This beam carries a robot's 85 kg carriage. Datum: beam middle; x along, y rearward, z up. Top z 50, pedestal seat z −49.5, sides y ±80.

- Top: steel rail beds welded at y ±52; M5 rail screws, 29 at 60, y ±55; 4 mm dowels, six at 300, y ±43; end stops M8 (±907.5,±34.5), outer edge x ±920; lugs M6 (±859.5,±14); flags M4, y −24, x −767.5/−717.5/562.5/612.5; strip M4, y 24, x −82.5/149.2/380.8/612.5.
- Pedestal, x −767.5 to 72.5: M10, y ±45, x −727.5/−517.5/−287.5/−107.5/32.5; 8 mm dowels, y 0, x −697.5/−7.5.
- Both sides: caps M4 (±886.5,z ±26).
- Rear: tray M5, z −23.5, x −57.5/242.5/542.5/842.5; filter M5, z 5.5, x −405.5/−349.5; absorber holders M8, z 7.5, x ±756/±792, 8 mm dowels, z 25.5.

The carriage reaches x 627.5, and 699 in an overrun. An overrun hits one holder with 4.6 kN along x, at z 51.5. 300 a year.

Nearly every neighbour screws into this beam, so the wall matters more than bending. The carriage hangs at most 627 mm beyond the pedestal, at the end of an overrun: 85 x 9.81 x 0.627 = 523 N m, about 4 MPa in a 160 x 100 box.

I take a 10 mm wall in S235. It welds to the rail beds and gives the M8 and M10 screws a full wall of thread without inserts. In an overrun each of the holder's two dowels takes up to 4.0 kN, since the blow lies 26 mm above them and they stand 36 apart. On 8 x 10 mm of wall that is 50 MPa.

Stock box section is sawn to 1,855 mm, 7.5 mm past each end stop. After welding, the rail beds' tops are ground, and 0.5 mm is ground off the underside over the pedestal and 2 mm beyond it at either end, so only the beds and the seat have to be true. The holes follow in a jig, and all go through the wall, so no thread is blind.

CAD program (CadQuery, mm):

```python
"""Main beam. About its own axis, from its middle."""

import cadquery as cq

LEAD_IN = 0.4  # chamfer on seats and pins
Z_RANGE = (-60, 1190)
BEAM_W, BEAM_H, BEAM_WALL, BEAM_R = 160, 100, 10, 15
BEAM_TOP, BEAM_SKIM = 462, 0.5  # the rail beds' tops; they and the seat for the pedestal are ground after welding
BED_T = 3.5
DATUM_PINS = 6
DATUM_PITCH = 300
DECK = BEAM_TOP - BED_T
CAP_SEAMS = (-245, 1500)
BEAM_MID = sum(CAP_SEAMS) / 2
CAP_LAP = 55
BEAM_L = CAP_SEAMS[1] - CAP_SEAMS[0] + 2 * CAP_LAP
BEAM_BOTTOM = DECK - BEAM_H
BEAM_AXIS = BEAM_BOTTOM + BEAM_H / 2
SEAT_TOP = BEAM_BOTTOM + BEAM_SKIM
SEAT_X, SEAT_PLAY = (-140, 700), 2
BEAM_BOLTS = [(x, y) for x in (-100, 110, 340, 520, 660) for y in (-45, 45)]
BEAM_DOWELS = [(-70, 0), (620, 0)]
DOWEL_D = 8
FRAME_W = 320
CAP_SCREW_X = 14
BEAM_CAP_SCREW_Z = 26
RAIL_20_W, RAIL_20_SCREW = 20, 5
RAIL_PITCH = 60
TRAVERSE_RAIL, TRAVERSE_RAIL_Y = (1720, 29), 55  # length and holes
TOOTH_PITCH = 5
PRESS = 0.03
DOWEL_PRESS = 0.02
STOP_L = 45
STOP_X = 359 * TOOTH_PITCH / 2  # from the beam's middle
STOP_BOLT = (10, 34.5)
BUFFER_H = 20
LUG_IN = 38
LUG_SCREW_Y = 14
SWITCH_X, SWITCH_Y = -15, 24
FLAG_L = 70
FLAG_SCREW_IN = 10
FLAG_LEAD = 5
FLAGS = [SWITCH_X + z + s * (FLAG_LEAD + FLAG_L / 2) for z, s in zip(Z_RANGE, (-1, 1))]  # each covers the whole overrun up to its buffers
ZONE = (SWITCH_X + 550, FLAGS[1] + FLAG_L / 2)  # the arms are clear of the press; it also tells the far flag from the home one
ZONE_MID, ZONE_L, ZONE_SCREWS = sum(ZONE) / 2, ZONE[1] - ZONE[0], 4
OVERRUN_BUTTON_L = 15
OVERRUN_PROUD = 5
OVERRUN_HOLDER_L = 60
OVERRUN_FIXING_X = 18
OVERRUN_DOWEL_Z = -26
OVERRUN_SCREW_Z = -44
OVERRUN_Z = 460
STRIKER_L = 50
BUFFER_SQUEEZE = 4  # the buffers touch so far before an absorber's stroke ends
BUFFER_TRAVEL = STOP_X - STOP_L / 2 - BUFFER_H - FRAME_W / 2  # of the carriage, from the beam's middle
OVERRUN_X = BUFFER_TRAVEL + BUFFER_SQUEEZE + STRIKER_L / 2 + OVERRUN_BUTTON_L  # from the beam's middle to each absorber's body
OVERRUN_HOLDER_X = OVERRUN_X + OVERRUN_PROUD + OVERRUN_HOLDER_L / 2
OVERRUN_FIXINGS = [BEAM_MID + s * OVERRUN_HOLDER_X + t * OVERRUN_FIXING_X for s in (-1, 1) for t in (-1, 1)]
SMALL_DOWEL_D = 4
BEAM_TRAY_SCREWS = (570, 870, 1170, 1470)
BEAM_TRAY_SCREW_Z = 385
FILTER_X, FILTER_Z, FILTER_SCREW, FILTER_SCREW_Z = 250, 388, 28, 26  # the striker passes over its knob


def flag_screws(length, count):
    return [(length - 2 * FLAG_SCREW_IN) * (k / (count - 1) - 0.5) for k in range(count)]


def on_beam(places):
    return [(x - BEAM_MID, y) for x, y in places]


def on_side(places):
    """Places (x, z) in the side plane, whose own x runs up the beam's side."""
    return [(z - BEAM_AXIS, x - BEAM_MID) for x, z in places]


FLAG_SCREWS = [(x + u, -SWITCH_Y) for x in FLAGS for u in flag_screws(FLAG_L, 2)] + [(ZONE_MID + u, SWITCH_Y) for u in flag_screws(ZONE_L, ZONE_SCREWS)]
DATUM_Y = TRAVERSE_RAIL_Y - (RAIL_20_W + SMALL_DOWEL_D) / 2

under, wall = SEAT_TOP - BEAM_AXIS, BEAM_WALL + 1
top_plane = cq.Workplane("XY", origin=(0, 0, BEAM_H / 2))
seat_plane = cq.Workplane(cq.Plane(origin=(0, 0, under), xDir=(1, 0, 0), normal=(0, 0, -1)))
side_plane = cq.Workplane("ZX", origin=(0, BEAM_W / 2, 0))

bore = (
    cq.Workplane("XY")
    .box(BEAM_L, BEAM_W - 2 * BEAM_WALL, BEAM_H - 2 * BEAM_WALL)
    .edges("|X")
    .fillet(BEAM_R - BEAM_WALL)
)
skim = cq.Workplane("XY", origin=(sum(SEAT_X) / 2 - BEAM_MID, 0, under - BEAM_H / 2)).box(
    SEAT_X[1] - SEAT_X[0] + 2 * SEAT_PLAY, 2 * BEAM_W, BEAM_H
)
beam = cq.Workplane("XY").box(BEAM_L, BEAM_W, BEAM_H).edges("|X").fillet(BEAM_R).cut(bore).cut(skim)

# top
beam = (
    beam.copyWorkplane(top_plane)
    .rarray(RAIL_PITCH, 2 * TRAVERSE_RAIL_Y, TRAVERSE_RAIL[1], 2)
    .hole(RAIL_20_SCREW, wall)
    .copyWorkplane(top_plane)
    .rarray(DATUM_PITCH, 2 * DATUM_Y, DATUM_PINS, 2)
    .hole(SMALL_DOWEL_D - DOWEL_PRESS, wall)
    .copyWorkplane(top_plane)
    .rarray(2 * (STOP_X + STOP_BOLT[0]), 2 * STOP_BOLT[1], 2, 2)
    .hole(8, wall)
    .copyWorkplane(top_plane)
    .rarray(2 * (STOP_X - LUG_IN), 2 * LUG_SCREW_Y, 2, 2)
    .hole(6, wall)
    .copyWorkplane(top_plane)
    .pushPoints(on_beam(FLAG_SCREWS))
    .hole(4, wall)
)

# seat for the pedestal
seat_d = DOWEL_D + PRESS
beam = (
    beam.copyWorkplane(seat_plane)
    .pushPoints(on_beam(BEAM_BOLTS))
    .hole(10, wall)
    .copyWorkplane(seat_plane)
    .pushPoints(on_beam(BEAM_DOWELS))
    .cskHole(seat_d, seat_d + 2 * LEAD_IN, 90, wall)
)

# sides; the cap screws' holes go through both
cap_screws = [(x + s * CAP_SCREW_X, BEAM_AXIS + t * BEAM_CAP_SCREW_Z) for x, s in zip(CAP_SEAMS, (-1, 1)) for t in (-1, 1)]
tray_screws = [(x, BEAM_TRAY_SCREW_Z) for x in BEAM_TRAY_SCREWS]
filter_screws = [(FILTER_X + s * FILTER_SCREW, FILTER_Z + FILTER_SCREW_Z) for s in (-1, 1)]
overrun_d = DOWEL_D - DOWEL_PRESS
beam = (
    beam.copyWorkplane(side_plane)
    .pushPoints(on_side(cap_screws))
    .hole(4)
    .copyWorkplane(side_plane)
    .pushPoints(on_side(tray_screws + filter_screws))
    .hole(5, wall)
    .copyWorkplane(side_plane)
    .pushPoints(on_side([(x, OVERRUN_Z + OVERRUN_SCREW_Z) for x in OVERRUN_FIXINGS]))
    .hole(8, wall)
    .copyWorkplane(side_plane)
    .pushPoints(on_side([(x, OVERRUN_Z + OVERRUN_DOWEL_Z) for x in OVERRUN_FIXINGS]))
    .cskHole(overrun_d, overrun_d + 2 * LEAD_IN, 90, wall)
)

result = beam
```
